- Ties the front wall of a battery cabinet to its rear panel along the upper left edge, and takes the left side panel's upper screws.
- Datum: inner face of the side panel, rear face of the front wall, underside of the top cover.
- The rear panel's inner face is 559.7 behind the front wall.
- Each wall has an M4 screw 23.7 in from the side and 20 down, driven from outside.
- The side panel lies flat against the rail. Its M4 screws are at 153.5 and 411.5 from the front wall, 22 down.
- Both walls have flanges along the side panel, which take up the first 16.5 and the last 16.5.
- A battery shield is drawn out sideways under the rail; its top edge is 37 down.
- A 250 N push along the cabinet's top is shared by two rails: 125 N each. A hand may also lean on the cover above.
- Indoors, 2,000 a year.

Two walls and a side panel have to be joined at right angles, which an angle with folded ends does in one piece. It is cut and bent from 1.5 mm DX51D and stays hidden, so the zinc is its finish.

Each end has a tab 24 wide and 28 deep. An M4 collar in it takes the wall's screw, so no loose nut has to be held behind it. The top is 38 wide, enough to carry the tabs at 23.7 from the side.

The side is 32 deep. That holds the press-in nuts for the side panel in two 5.4 holes and leaves 5 above the shield as it is drawn out. The side stops 1.5 short of each wall's flange, so all three lie in one plane behind the panel.

The 125 N push comes in through the tabs, at worst at the screw, 19.25 below the middle of the top sheet. That bends the rail's end with 125 x 19.25 = 2,406 Nmm. The tab's bend has a section modulus of 24 x 1.5² / 6 = 9 mm³, so it sees 267 MPa, and DX51D has no guaranteed yield strength. As drawn, the rail isn't sure to bear the push: it must be made of galvanised S320GD instead, in the same 1.5 mm, which yields at 320 MPa or more. Beyond the ends of the side only the flat top is left, so bending there is to be tested, under the push as well as under a leaning hand.

The part in build123d (millimetres):

```python
"""Left top rail. Ties the front wall to the rear panel and takes the side panel's upper screws.

y is counted from the front face of the front wall, 1.5 before the brief's datum; x and z start at the datum, z up.
"""

from build123d import *

X, Y, Z = Vector(1, 0, 0), Vector(0, 1, 0), Vector(0, 0, 1)
STANDING = (Align.CENTER, Align.CENTER, Align.MIN)
WIDTH, DEPTH, HEIGHT = 250, 590, 655
FASCIA_DEPTH = 26
GROUND = 70  # floor to the underside of the base
SKIN = 1
FRAME = 1.5
HALF = WIDTH / 2
FIT = 0.3  # room under a cover's folded edge, for the tolerance of bends and paint; its screws draw the edge in
PANEL_X = HALF - FIT
INNER = PANEL_X - SKIN
BACK = DEPTH - FASCIA_DEPTH
REAR = BACK - SKIN - FIT  # outer face of the rear panel
REAR_IN = REAR - FRAME
TOP_H = HEIGHT - GROUND
ROOF_H = TOP_H - SKIN
CLINCH = {4: 5.4, 5: 6.4, 6: 8.7}
COLLAR = 1.3  # height of an extruded, tapped hole
RAIL_SCREW_Y, RAIL_SCREW_H = (155, 413), 562
WALL_FLANGE = 18
RAIL_RIM_Y = (WALL_FLANGE + FRAME, REAR - WALL_FLANGE - FRAME)
RAIL_TOP, RAIL_SIDE, RAIL_TAB, RAIL_TAB_X, TOP_SCREW_H = 38, 32, (24, 28), 100, 564


def span(x0, x1, y0, y1, mode=Mode.ADD):
    """A rectangle between two pairs of limits."""
    with Locations(((x0 + x1) / 2, (y0 + y1) / 2)):
        Rectangle(abs(x1 - x0), abs(y1 - y0), mode=mode)


def flange(corner, out, up, length, height, t):
    """A square bend and its leg. corner: middle of the sharp outside edge; out: from the web to that edge; up: along the leg."""
    with BuildPart() as leg:
        with BuildSketch(Plane(corner, x_dir=out, z_dir=out.cross(up))):
            with Locations((-2 * t, 2 * t)):
                Circle(2 * t)
                Circle(t, mode=Mode.SUBTRACT)
            span(-2 * t, t, -t, 2 * t, Mode.INTERSECT)
            span(-t, 0, 2 * t, height)
        extrude(amount=length / 2, both=True)
    return leg.part


def facing(points, way):
    return Locations(*[Plane(Vector(p), z_dir=way) for p in points])


def pierce(d, points, way, t=FRAME):
    """Round holes from points on one face of the sheet; way leads into the metal."""
    with facing(points, way):
        Cylinder(d / 2, t, align=STANDING, mode=Mode.SUBTRACT)


def tap(d, points, way, t=FRAME):
    """Extruded, tapped holes; the collar stands on the far face."""
    with facing(points, way):
        Cylinder((d + t) / 2, t + COLLAR, align=STANDING)
    pierce(d, points, way, t + COLLAR)


tab_x = INNER - RAIL_TAB_X
with BuildPart() as rail:
    with BuildSketch():
        span(2 * FRAME, RAIL_TOP, 3 * FRAME, REAR_IN - 2 * FRAME)
    extrude(amount=-FRAME)
    add(flange((0, sum(RAIL_RIM_Y) / 2, 0), -X, -Z, RAIL_RIM_Y[1] - RAIL_RIM_Y[0], RAIL_SIDE, FRAME))
    pierce(CLINCH[4], [(0, y, RAIL_SCREW_H - ROOF_H) for y in RAIL_SCREW_Y], X)
    for y, out in ((FRAME, -Y), (REAR_IN, Y)):
        add(flange((tab_x, y, 0), out, -Z, *RAIL_TAB, FRAME))
        tap(4, [(tab_x, y, TOP_SCREW_H - ROOF_H)], -out)

result = rail.part
```
